- Holds two foot switches, up and down, in front of a lifting table's base.
- Datum: outer face of the front rail, at floor level. The rail's face runs from 30 to 80 mm above the floor.
- Each switch is 66 wide, 108 deep and 25 mm high. It has two M4 threads in its underside, 60 mm apart front to back, and a 7.2 mm lead boot pointing down, 42 mm behind its centre.
- The top, fully lowered, stops 187 mm above the floor here; 120 mm must stay free above the switches.
- Someone will stand on it: 800 N.
- Splashes, wet shoes. 1,500 a year.

The height is nearly settled by subtraction: 187 less 120 less 25 puts the standing surface at 42 mm, so the tray has to be stiff without being deep.

I fold it from 4 mm S355 sheet, 194 x 124 mm, with 18 mm walls turned down at the front and both sides. The rear edge stays open and is welded to the rail. The walls stiffen the plate, hide the screw heads and leads, and give a shoe no raw edge except at the two front corners. With 800 N at the switches' centres, 56 mm out, the joint at the rail sees about 120 MPa.

The switches sit 104 mm apart, which leaves 38 mm between treads. Each gets two 4.5 mm screw holes and an 8 mm hole for its lead, all laser cut. Square reliefs at the two front corners let the walls fold cleanly, but leave a 9 mm notch in the standing surface at each; the cut edges there are rounded before coating. The tray is powder coated with the base.

CAD program (CadQuery, mm):

```python
"""Pedal tray, drawn upside down: the standing surface lies on z = 0 and the walls rise from it.

The origin is the middle of the sheet, 62 mm in front of the rail's face and 42 mm above the floor; +y points away from the rail.
PEDAL_Y and LEAD_Y count from the middle of the base, 200 mm behind that face, with minus to the front.
"""

import math

import cadquery as cq

THICK = 4
RELIEF, CORNER_GAP = 1, 0.3  # at the corners of folded sheet
BASE_W = 400
TRAY_W, TRAY_D, TRAY_H = 194, 124, 18
PEDAL_X = 52
PEDAL_Y = -256
PEDAL_SCREW, LEAD_Y, LEAD_D = 30, -214, 8


def wall_profile(plane, half, t, height, offset=0):
    """Section of a wall and its bend, with the outer face at half."""
    x, c = half - 2 * t, math.sqrt(0.5)
    return (
        cq.Workplane(plane)
        .workplane(offset=offset)
        .moveTo(x, 0)
        .threePointArc((x + 2 * t * c, 2 * t * (1 - c)), (half, 2 * t))
        .lineTo(half, height)
        .lineTo(half - t, height)
        .lineTo(half - t, 2 * t)
        .threePointArc((x + t * c, 2 * t - t * c), (x, t))
        .close()
    )


def pan(length, width, t, height):
    """Folded sheet, floor on z = 0, inner radius t, with square reliefs where two walls meet."""
    gap = t + CORNER_GAP
    floor = cq.Workplane("XY").box(length - 4 * t, width - 2 * t, t, centered=(True, False, False)).translate((0, -width / 2, 0))
    side = wall_profile("XZ", length / 2, t, height, offset=width / 2).extrude(-(width - gap))
    back = wall_profile("YZ", width / 2, t, height).extrude(length / 2 - gap, both=True)
    reliefs = (
        cq.Workplane("XY")
        .pushPoints([(-length / 2, width / 2), (length / 2, width / 2)])
        .rect(2 * (2 * t + RELIEF), 2 * (2 * t + RELIEF))
        .extrude(2 * t + RELIEF, both=True)
    )
    return floor.union(side).union(side.mirror("YZ")).union(back).cut(reliefs)


TRAY_Y = -(BASE_W + TRAY_D) / 2

holes = [(PEDAL_Y - PEDAL_SCREW, 4.5), (PEDAL_Y + PEDAL_SCREW, 4.5), (LEAD_Y, LEAD_D)]

result = pan(TRAY_W, TRAY_D, THICK, TRAY_H)
for y, d in holes:
    result = result.cut(
        cq.Workplane("XY")
        .pushPoints([(s * PEDAL_X, TRAY_Y - y) for s in (-1, 1)])
        .circle(d / 2)
        .extrude(THICK)
    )
```
